This panel closes the back of a powered table-top cabinet and carries its electrical fittings. Seen from behind, with the origin in the middle, x to the right and sizes in mm:

1. It lies in a recess 616 x 420 with corner radius 51, on a flat ring. The shell's rim stands 7.5 behind that ring, and the heads of the fittings, 2 high, and the raised end of the rocker, 4.4 high, must stay within the rim.
2. Six M3 screws hold it, at (±110, ±198) and (±296, 0).
3. At x = -258 it carries a supply socket with an 8 mm neck (y = -151), a rocker switch for a 20 mm hole (y = -117) and a push button with a 16 mm thread (y = -81).
4. The electronics stand in front of x = -258, from y = -90 to 150. Their heat, at most 18 W, must get out, and fingers must stay out.
5. Service staff take it off and put it back by hand. 175 are needed a year.

A flat panel with many openings suits laser cutting. I use 1.2 mm aluminium, powder coated. It leaves 6.3 mm inside the shell's rim, so the fittings' heads and the rocker stay sheltered.

The laser leaves sharp edges, which can cut the hands of the service staff. All cut edges, those of the holes and slots too, are therefore broken by 0.3 mm at 45 degrees on both faces before the panel is coated.

The outline is 615 x 419 mm. Half a millimetre of play on each side lets the panel drop into its recess without scraping the shell's lacquer. The 3.4 mm screw holes then fix its place within 0.2 mm.

Socket and button get holes 0.2 mm over their necks, and the rocker its 20 mm.

Two groups of five slots, at y = -32 and 123, let air in low and out high past the electronics. Each slot is 36 x 3 mm, too narrow for a finger, and together they open about 1,060 mm2.

The model, in CadQuery:

```python
"""Rear cover."""

import cadquery as cq

WIDTH, HEIGHT, CORNER = 620, 424, 53
WALL = 3
FOOT_H = 5
MID = FOOT_H + HEIGHT / 2
FIT = 0.5  # between the shell and what slides into it
INNER_W, INNER_H, INNER_R = WIDTH - 2 * WALL, HEIGHT - 2 * WALL, CORNER - WALL
CLEAR_M3 = 3.4
RING_BAND = 22
REBATE = 1
COVER_T = 1.2
EDGE_BREAK = 0.3  # at 45 degrees, on all cut edges, before coating
COVER_SCREWS = [(x, s * (INNER_H - RING_BAND) / 2) for x in (-110, 110) for s in (1, -1)] + [(s * (INNER_W - RING_BAND) / 2, 0) for s in (1, -1)]
POWER_X, JACK_Z, JACK_HOLE, SWITCH_Z, SWITCH_HOLE = 258, 66, 8.2, 100, 20  # barrel socket 5.5 x 2.1 with an M8 neck
BUTTON_Z = 136
BUTTON_HOLE = 16.2
VENT_L, VENT_W, VENT_PITCH, VENT_COUNT, VENT_ZS = 36, 3, 8, 5, (185, 340)


def ring_seat(play, thickness):
    grow = REBATE - play
    return (
        cq.Workplane("XY")
        .rect(INNER_W + 2 * grow, INNER_H + 2 * grow)
        .extrude(thickness)
        .edges("|Z")
        .fillet(INNER_R + grow)
    )


vents = [
    (-POWER_X, z - MID + (i - (VENT_COUNT - 1) / 2) * VENT_PITCH)
    for z in VENT_ZS
    for i in range(VENT_COUNT)
]

cover = (
    ring_seat(FIT, COVER_T)
    .faces(">Z")
    .workplane(origin=(0, 0, COVER_T))
    .pushPoints(COVER_SCREWS)
    .hole(CLEAR_M3)
)
for z, d in ((JACK_Z, JACK_HOLE), (SWITCH_Z, SWITCH_HOLE), (BUTTON_Z, BUTTON_HOLE)):
    cover = cover.pushPoints([(-POWER_X, z - MID)]).hole(d)
cover = cover.pushPoints(vents).slot2D(VENT_L, VENT_W).cutThruAll()
cover = cover.faces("<Z or >Z").edges().chamfer(EDGE_BREAK)

result = cover
```
